Design the housing that holds an aileron servo inside a drone's left wing, reached from below. 150 a year.

Datum: a point on the aileron's hinge line; x outboard, y aft, z up.

- Servo case 30 x 30 x 10 mm, lying flat: x -30 to 0, y -56 to -26, z -6.5 to 3.5. Ears 2 mm thick, mid-height, holes at x -15, y -59.5 and -22.5.
- Its 17 mm arm, at x 3 to 5.5, turns about y -50, z -1.5 and points down.
- Its lead leaves inboard at y -50; the plug in its socket measures 10.2 x 3.9 mm.
- A cover, 44 x 47 x 1 mm, centred at x -12, y -41.5, lies against the servo. Its screws are at (-28, -61) and (5, -23).
- The lower skin's opening is 48.2 x 51.2 mm, on the same centre.
- A rib face stands at x 14, webs at y -73 and -14.
- Peak servo torque 0.8 N m, rod force 47 N.

The servo, its ears, arm, lead and cover all need pockets of different depth, and the outside must follow a curved wing. Sintered PA12 does this in one piece without a tool, and tapping screws hold in it.

The block is about 52 mm square. It fits between the two webs and is glued against the rib at x = 14 and to the lower skin. The case drops into a 30.4 mm square pocket, 10.2 mm deep, under a roof 2.1 mm thick. Its ears rest on ledges; the screws, 37 mm apart, see about 0.8 / 0.037 = 22 N each at peak torque.

A neck, 48 x 51 mm, fills the skin's opening and ends flush with the wing. Its 1.6 mm wall frames the cover with a 0.4 mm gap. A 13 x 6 mm slot in the inboard wall passes the plug in its socket, so the servo can be changed from outside.

The model, in CadQuery:

```python
"""Left servo well, in the wing's frame: x from the root, y aft, z = 0 the chord plane.

The brief's datum lies here at x 626, y 82, z 3.5, and its y axis rises aft by 3.3 degrees.
"""

import cadquery as cq

SKIN = 1.1
BOND = 0.05  # glue line
LINING = SKIN + 2 * BOND  # how far the well's block stays under the wing's outside
BEAD = 0.3  # more room for a bead of glue on the flat of the lower wing skin, whose inside is less true
SEAM = 0.4  # gap round the cover
STRIP_W = 16
SLIP = 0.2  # play round the servo's case
SMALL_PILOT = 1.8
WING_ROWS = (  # x, leading edge, trailing edge, thickness
    (0, -165, 149, 41), (170, -153, 145, 39), (320, -142, 142, 37), (470, -129, 139, 35), (650, -111, 136, 32),
    (820, -87, 134, 29), (950, -54, 133, 25), (1030, -27, 132, 21), (1075, -6, 132, 18), (1110, 18, 132, 15),
    (1130, 39, 131, 12), (1142, 58, 125, 9), (1148, 74, 114, 6), (1150, 83, 106, 4))
CAMBER, EDGE = 0.77, 1  # four times the rise of the mean line as a share of the thickness; half thickness of the trailing edge
SERVO_SLOT = (13, 6)  # passes a servo's plug in its socket, 10.2 x 3.9
HINGE_Y = 82
HINGE_Z = 3.5
SERVO_AT = (-50, -1.5)
SERVO_CASE, SERVO_T, SERVO_OFFSET, SERVO_EARS, EAR_T = 30, 10, 9, 37, 2
WELL_FACE = -6.5
COVER_AT, COVER_SIZE = (-12, -41.5), (44, 47)
WELL_NECK = 2  # stands through the wing's lower skin, round the cover
COVER_SCREWS = ((-28, -61), (5, -23))
AILERON_LINK_X = 626
AILERON_LINK_TILT = 3.3
AILERON_LINK = cq.Location((AILERON_LINK_X, HINGE_Y, HINGE_Z), (1, 0, 0), AILERON_LINK_TILT)


def between(rows, at):
    """The sizes at a place between rows, on smooth curves that never overshoot them; straight on beyond the ends."""
    k = min(max(sum(row[0] <= at for row in rows) - 1, 0), len(rows) - 2)
    steps = [b[0] - a[0] for a, b in zip(rows, rows[1:])]
    h, t, sizes = steps[k], (at - rows[k][0]) / steps[k], []
    for i in range(1, len(rows[0])):
        rates = [(b[i] - a[i]) / step for a, b, step in zip(rows, rows[1:], steps)]
        inner = [3 * (g + j) / ((2 * j + g) / p + (j + 2 * g) / q) if p * q > 0 else 0 for p, q, g, j in zip(rates, rates[1:], steps, steps[1:])]
        slopes = [1.5 * rates[0] - inner[0] / 2, *inner, 1.5 * rates[-1] - inner[-1] / 2]
        a, b, p, q = rows[k][i], rows[k + 1][i], slopes[k] * h, slopes[k + 1] * h
        sizes.append(a + p * t if t < 0 else b + q * (t - 1) if t > 1 else (1 + 2 * t) * (1 - t) ** 2 * a + t * (1 - t) ** 2 * p + t * t * (3 - 2 * t) * b + t * t * (t - 1) * q)
    return sizes


def stations(rows, start, end):
    """Where a loft takes its sections: at the rows, and twice between each two."""
    marks = [start, *(row[0] for row in rows if start + 1 < row[0] < end - 0.5), end]
    return [a + (b - a) * k / 3 for a, b in zip(marks, marks[1:]) for k in range(3)] + [end]


def curve(points):
    return cq.Edge.makeSpline(points, parameters=list(range(len(points))))


def closed(*edges):
    """An outline of these edges, each joined to the next by a straight line."""
    outline = []
    for edge, following in zip(edges, edges[1:] + edges[:1]):
        outline.append(edge)
        p, q = edge.endPoint(), following.startPoint()
        if (p - q).Length > 1e-6:
            outline.append(cq.Edge.makeLine(p, q))
    return cq.Wire.assembleEdges(outline)


def naca(s):
    """Half thickness of a four-digit NACA section of thickness 1, at the share s squared of its chord."""
    return 5 * (0.2969 * s - 0.126 * s ** 2 - 0.3516 * s ** 4 + 0.2843 * s ** 6 - 0.1036 * s ** 8)


def wing_point(x, s, side):
    """A point of the wing's upper (side 1) or lower face; s runs from the nose (0) to the trailing edge (1)."""
    front, back, thick = between(WING_ROWS, x)
    u = s * s
    return cq.Vector(x, front + (back - front) * u, side * (thick * naca(s) + EDGE * u) + thick * CAMBER * u * (1 - u))


def normal(x, s, side, step=1e-3):
    along = wing_point(x + step, s, side) - wing_point(x - step, s, side)
    return along.cross(wing_point(x, s + step, side) - wing_point(x, s - step, side)).normalized() * side


def under(x, s, side, depth):
    """The point of the same section that lies so deep under the surface."""
    if not depth:
        return wing_point(x, s, side)
    n = normal(x, s, side)
    flat = cq.Vector(0, n.y, n.z)
    return wing_point(x, s, side) - flat * (depth / flat.dot(flat))


def crossing(value, inside, outside):
    """Where value, positive at inside, falls to zero on the way to outside."""
    for _ in range(18):
        middle = (inside + outside) / 2
        inside, outside = (middle, outside) if value(middle) > 0 else (inside, middle)
    return inside


def wing_line(x, side, depth=0, ends=(0, 1)):
    return [under(x, ends[0] + (ends[1] - ends[0]) * k / 16, side, depth) for k in range(17)]


def wing_half(side, start, end):
    """All that lies between the chord plane and the wing's upper or lower face."""
    lines = [wing_line(x, side) for x in stations(WING_ROWS, start, end)]
    return cq.Solid.makeLoft([closed(curve(p), cq.Edge.makeLine(cq.Vector(p[-1].x, p[-1].y, 0), p[0])) for p in lines])


def tape_end(x):
    """How far round the nose the leading edge's tape reaches."""
    nose = under(x, 0, 1, SKIN)
    return crossing(lambda s: STRIP_W / 2 - (under(x, s, 1, SKIN) - nose).Length, 0, 0.5)


def rib_lines(x):
    """A rib's upper edge from nose to tail, and its lower edge back; it starts behind the tape."""
    ends = (tape_end(x) + 0.01, 0.94)
    lower = [p + cq.Vector(0, 0, BEAD * min(1, 0.2 + (k / 4) ** 2)) for k, p in enumerate(wing_line(x, -1, LINING, ends))]
    return wing_line(x, 1, LINING, ends), lower[::-1]


def rib_outline(x):
    return closed(*map(curve, rib_lines(x)))


def wing_block(start, end):
    """A length of the wing's inside."""
    return cq.Solid.makeLoft([rib_outline(x) for x in (start, (start + end) / 2, end)])


EAR_SCREWS = [(-SERVO_CASE / 2, SERVO_AT[0] + SERVO_OFFSET + way * SERVO_EARS / 2) for way in (-1, 1)]


def link_plane(z):
    """A workplane at this height in the aileron link's frame."""
    return cq.Workplane(cq.Plane(AILERON_LINK)).workplane(offset=z)


def servo_well(body):
    """Cuts the pockets for a servo, its arm, its lead, its screws and its cover."""
    deep = SERVO_T + SLIP
    face, middle = link_plane(WELL_FACE), link_plane(SERVO_AT[1])
    case = face.moveTo(-SERVO_CASE / 2, SERVO_AT[0] + SERVO_OFFSET)
    return (
        body
        .cut(face.moveTo(*COVER_AT).rect(COVER_SIZE[0] + 2 * SEAM, COVER_SIZE[1] + 2 * SEAM).extrude(-10))
        .cut(case.rect(SERVO_CASE + 2 * SLIP, SERVO_CASE + 2 * SLIP).extrude(deep))
        .cut(case.rect(10, SERVO_EARS + 7).extrude((SERVO_T + EAR_T) / 2))  # ears
        .cut(face.moveTo(3.5, SERVO_AT[0]).rect(9, 18).extrude(deep))  # arm
        # the lead's socket is drawn out here, and pushed back with the plug in it
        .cut(middle.moveTo(-SERVO_CASE - 5, SERVO_AT[0] + 1).rect(12, SERVO_SLOT[0]).extrude(SERVO_SLOT[1] / 2, both=True))
        .cut(middle.pushPoints(EAR_SCREWS).circle(SMALL_PILOT / 2).extrude(6.2))
        .cut(face.pushPoints(COVER_SCREWS).circle(SMALL_PILOT / 2).extrude(7))
    )


def well_block(low, high):
    return link_plane(low).moveTo(*COVER_AT).rect(COVER_SIZE[0] + 8, COVER_SIZE[1] + 5).extrude(high - low)


def well_neck(depth):
    x, y, _ = (AILERON_LINK * cq.Location((*COVER_AT, WELL_FACE))).toTuple()[0]
    return (
        cq.Workplane("XY")
        .moveTo(x, y)
        .rect(*[size + 2 * WELL_NECK for size in COVER_SIZE])
        .extrude(-depth)
        .edges("|Z")
        .fillet(3)
    )


def make_left_servo_well():
    start, end = AILERON_LINK_X - 50, AILERON_LINK_X + 30
    neck = well_neck(20).intersect(cq.Workplane(obj=wing_half(-1, start, end)))
    block = well_block(-12, 5.8).intersect(cq.Workplane(obj=wing_block(start, end)))
    return servo_well(block.union(neck))


result = make_left_servo_well()
```
